We need a toothed pulley for the hollow input of a robot's first-axis reducer, 1,500 a year.

Take z from the input's end face, positive toward the reducer. The input is Ø54 outside, with six M4 threads on Ø45. The reducer's fixed housing begins at z = 7. A cable tube of Ø34 passes through the middle and must not be touched.

The belt is HTD 5M, 15 wide, with its middle at z = −7, and drives 1:1 from a 40-tooth pulley 85 mm away. That pulley has flanges. The belt must slide on from the free end after the reducer is in place.

Speed is up to 4,750 rpm; torque is 2.4 N m steady and 5.8 N m at peak. It runs dry inside a closed base.

Forty HTD 5M teeth give a pitch radius of 31.8 mm, so the belt pulls with 5.8 / 0.0318 = 182 N at peak. Aluminium 6061 carries that easily; wear is the concern, so the teeth are tumbled and hard anodised.

The blank is turned, then the grooves are milled and the holes drilled. The bore is 36, which leaves 1 mm round the tube. A socket of Ø54, 5 deep, centres the pulley on the outside of the input and stays 2 mm off the housing.

Six M4 screws go through a 13.5 mm web. Their heads sit in a recess 3 deep at the free end.

The toothed length is 17 mm for the 15 mm belt. There are no flanges, and both hubs are turned to Ø57.8, just below the groove roots, so the belt slides on and the groove cutter runs out freely.

CAD program (CadQuery, mm):

```python
"""J1 pulley."""

import math
import cadquery as cq

LEAD = 0.5  # lead-in chamfer

# Hollow reducer's input
bore, in_d, in_pcd = 36, 54, 45
clear = 4.5

# HTD tooth form: the belt's land from its pitch line, and the pulley's groove with its flared flanks and tip radii
pitch, land = 5, 0.57
groove, depth, flare, tip = 3.2, 2.16, 6, 0.48

width, teeth, pulley_w = 15, 40, 19
pitch_r = pitch * teeth / (2 * math.pi)
tip_r = pitch_r - land

# The belt runs on z = 0; the input's face lies at seat, the screws' heads at web
seat, web = 7, -6.5
PULLEY_PILOT = 5
hub_r = round(tip_r - depth - 0.2, 1)


def polar(radius, degrees):
    return radius * math.cos(math.radians(degrees)), radius * math.sin(math.radians(degrees))


def pulley_blank():
    """The turned outline of a hollow pulley, as (radius, z)."""
    low, high, face = -pulley_w / 2, seat + PULLEY_PILOT, width / 2 + 1
    pilot = in_d / 2
    return [
        (bore / 2, web), (pilot, web), (pilot, low),
        (hub_r, low), (hub_r, -face), (tip_r, -face), (tip_r, face), (hub_r, face), (hub_r, high),
        (pilot + LEAD, high), (pilot, high - LEAD), (pilot, seat), (bore / 2, seat),
    ]


def groove_tool():
    """The groove on +x: tip radius, root and tip radius. Flared flanks join them."""
    out, aside = (cq.Vector(*polar(1, flare + turn)) for turn in (0, 90))
    root, reach = cq.Vector(tip_r - depth + groove / 2, 0), tip_r - tip
    beside = aside.dot(root) + groove / 2 + tip
    centre = aside * beside + out * math.sqrt(reach ** 2 - beside ** 2)

    start = centre * (tip_r / reach)
    upper = centre - aside * tip
    middle = centre + (start + upper - centre * 2).normalized() * tip
    into_root = root + aside * (groove / 2)

    return (
        cq.Workplane("XY")
        .moveTo(start.x, start.y)
        .threePointArc((middle.x, middle.y), (upper.x, upper.y))
        .lineTo(into_root.x, into_root.y)
        .threePointArc((tip_r - depth, 0), (into_root.x, -into_root.y))
        .lineTo(upper.x, -upper.y)
        .threePointArc((middle.x, -middle.y), (start.x, -start.y))
        .lineTo(start.x * 1.05, -start.y * 1.05)
        .lineTo(start.x * 1.05, start.y * 1.05)
        .close()
        .extrude(pulley_w, both=True)
        .val()
    )


tool = groove_tool()
grooves = cq.Compound.makeCompound([
    tool.rotate(cq.Vector(0, 0, 0), cq.Vector(0, 0, 1), 90 + 360 * (k + 0.5) / teeth)
    for k in range(teeth)
])

holes = (
    cq.Workplane("XY", origin=(0, 0, web))
    .pushPoints([polar(in_pcd / 2, 60 * k) for k in range(6)])
    .circle(clear / 2)
    .extrude(seat - web)
)

result = (
    cq.Workplane("XZ")
    .polyline(pulley_blank())
    .close()
    .revolve(360, (0, 0), (0, 1))
    .cut(cq.Workplane(obj=grooves))
    .cut(holes)
)
```
